The hopper of a paste filler has a straight drum above and a short clamp neck below. The piece between them leads the product down to the neck.

- Datum: the neck's upper end, on the hopper's axis.
- Neck: stainless tube, 40 mm outside, 35.6 mm bore, joined at height 0.
- Drum: stainless, 384 mm inside, 1.2 mm wall, joined at height 200 mm.
- Both joints are permanent, smooth inside and free of crevices.
- Honey, sauces and creams must slide down without being scraped. Inside corners must be easy to wipe.
- It carries up to 300 N of product, filled to about 300 mm above the neck.
- Washed daily at up to 80 °C.
- Yearly need: 500.

The shape is open and round, and a seam down the slope would be one more place to grind and clean. Metal spinning gives a seamless cone, and its simple former suits 500 a year better than press dies. I use polished 304, 1.2 mm thick like the drum, so that the two butt-weld evenly.

Strength does not decide the thickness: at the narrow end, 300 N / (π x 40 mm x 1.2 mm x cos 41°) gives only 2.6 MPa.

The wall leans 41° from the vertical, which follows from the two diameters and the height. At the bottom a narrow flat surrounds the 35.6 mm hole. It reaches a radius of 20.2 mm, just enough to cover the end of the 40 mm neck for a square weld. At the top the cone turns into a short upright skirt, so the drum also meets it edge to edge.

Both inside corners have a 4 mm radius for wiping.

The part in CadQuery (millimetres):

```python
"""Hopper cone."""

import math

import cadquery as cq

GASKET_GAP = 1.6
INLET_TOP = 283
HOPPER_R = 192
HOPPER_T = 1.2
HOPPER_TOP = 638
DRUM_H = 132
THROAT_D = 35.6
THROAT_L = 21.4
CONE_Z = INLET_TOP + GASKET_GAP + THROAT_L
CONE_H, CONE_FLAT, CONE_SKIRT, CONE_FILLET = HOPPER_TOP - DRUM_H - CONE_Z, 22, 4, 4

# Bend centres, shared by the inner and outer faces of the sheet
slope = math.atan2(CONE_H - CONE_SKIRT - HOPPER_T, HOPPER_R - CONE_FLAT)
low = (CONE_FLAT - CONE_FILLET * math.tan(slope / 2), HOPPER_T + CONE_FILLET)
high = (
    HOPPER_R - CONE_FILLET,
    CONE_H - CONE_SKIRT + CONE_FILLET * math.tan((math.pi / 2 - slope) / 2),
)
outer_fillet = CONE_FILLET + HOPPER_T


def bend_point(center, radius, direction):
    """Point of a bend where the wall runs in the given direction."""
    return (
        center[0] + radius * math.sin(direction),
        center[1] - radius * math.cos(direction),
    )


low_mid = slope / 2
high_mid = (slope + math.pi / 2) / 2

cone = (
    cq.Workplane("XZ")
    .moveTo(THROAT_D / 2, HOPPER_T)
    .lineTo(low[0], HOPPER_T)
    .threePointArc(bend_point(low, CONE_FILLET, low_mid), bend_point(low, CONE_FILLET, slope))
    .lineTo(*bend_point(high, CONE_FILLET, slope))
    .threePointArc(bend_point(high, CONE_FILLET, high_mid), (HOPPER_R, high[1]))
    .lineTo(HOPPER_R, CONE_H)
    .lineTo(HOPPER_R + HOPPER_T, CONE_H)
    .lineTo(HOPPER_R + HOPPER_T, high[1])
    .threePointArc(bend_point(high, outer_fillet, high_mid), bend_point(high, outer_fillet, slope))
    .lineTo(*bend_point(low, outer_fillet, slope))
    .threePointArc(bend_point(low, outer_fillet, low_mid), (low[0], 0))
    .lineTo(THROAT_D / 2, 0)
    .close()
    .revolve(360, (0, 0, 0), (0, 1, 0))
)

result = cone
```
